On a wall panel, regulated inert gas leaves the fourth line's gauge tee upward and has to reach the tool's connection, which faces down on the right. This tube takes it there.

- Datum: the line's axis, at the level of the tool's connections. The whole route lies in one plane, parallel to the wall.
- Start: a twin-ferrule socket for 12.7 mm tube, facing up, its mouth at 502 mm and 12.7 mm deep.
- End: 719 mm to the right at height 0, facing down, cut square for orbital welding to 12.7 × 0.9 mm tube.
- Holders: a clamp on the axis at 676 mm, and two on the right-hand leg at 110 and 710 mm.
- Neighbours in the same plane: tubes crossing at 986 mm (12.7 mm in diameter) and 906 mm (6.35 mm), which go down at 757 and 681 mm.
- Pressure: 10 bar, proof 15 bar.
- Clean room, wiped with alcohol.
- 60 a year.

Both ends and both neighbours lie in one plane, so two right-angle bends are enough. The tube rises from the tee, crosses at 946 mm, midway between its neighbours' axes, and drops to the weld end. The nearest tube is then 38 − 12.7 = 25.3 mm away, beside the right-hand leg.

The weld sets the section: 12.7 × 0.9 mm, in 316L. Proof pressure hardly loads it: 1.5 × 10.9 / (2 × 0.9) = 9 MPa.

I bend it at 38 mm, three diameters. The outside of the bend stretches by 6.35 / 38 = 17%, which soft 316L takes easily.

The crossing needs no holder of its own. At 0.0026 N/mm, 719 mm of this tube sags by 5wL⁴ / 384EI = 0.08 mm.

The first end starts at 489.3 mm, on the floor of the tee's socket. Along its middle line the tube measures 2,089 mm, all in one piece, so there is no joint between tee and tool.

The model, in FreeCAD:

```python
"""Overhead tube 4."""

import math

import FreeCAD as App
import Part
from FreeCAD import Vector

LINE_PITCH = 115
RISER_X, RISER_PITCH = 1178, 38
CROSS_Z, CROSS_PITCH = 1066, 40
REGULATOR_Z = 345
SPOOL = 73
LARGE_TUBE = dict(d=12.7, wall=0.9, bend=38)  # 1/2 x 0.035 inch
LARGE_END = dict(depth=12.7)
UNION_TEE = dict(mouth=25.8)
CONNECTOR = dict(mouth=57.8)  # its mouth from the regulator's centre


def line_x(n):
    return (n - 1) * LINE_PITCH


def riser_x(n):
    return RISER_X - (n - 1) * RISER_PITCH


def overhead_start():
    """The height at which the overhead tube starts, on the floor of the tee's upper socket."""
    port, run = CONNECTOR["mouth"] - LARGE_END["depth"], UNION_TEE["mouth"] - LARGE_END["depth"]
    tee_z = REGULATOR_Z + port + SPOOL + run
    return tee_z + run


def overhead_path(n, bend):
    """Line n's overhead tube in its own XZ plane, from the tee's socket to the weld end."""
    top, reach = CROSS_Z - (n - 1) * CROSS_PITCH, riser_x(n) - line_x(n)
    low = top - bend
    mid = bend * math.sqrt(0.5)
    return Part.Wire([
        Part.makeLine(Vector(0, 0, overhead_start()), Vector(0, 0, low)),
        Part.Arc(Vector(0, 0, low), Vector(bend - mid, 0, low + mid), Vector(bend, 0, top)).toShape(),
        Part.makeLine(Vector(bend, 0, top), Vector(reach - bend, 0, top)),
        Part.Arc(Vector(reach - bend, 0, top), Vector(reach - bend + mid, 0, low + mid), Vector(reach, 0, low)).toShape(),
        Part.makeLine(Vector(reach, 0, low), Vector(reach, 0, 0)),
    ])


def sweep(path, radius):
    """A solid round bar along the path."""
    profile = Part.Wire([Part.makeCircle(radius, Vector(0, 0, overhead_start()))])
    return path.makePipeShell([profile], True, False)


n = 4

tube = LARGE_TUBE
path = overhead_path(n, tube["bend"])
piece = sweep(path, tube["d"] / 2).cut(sweep(path, tube["d"] / 2 - tube["wall"]))

result = piece
Part.show(result)
```
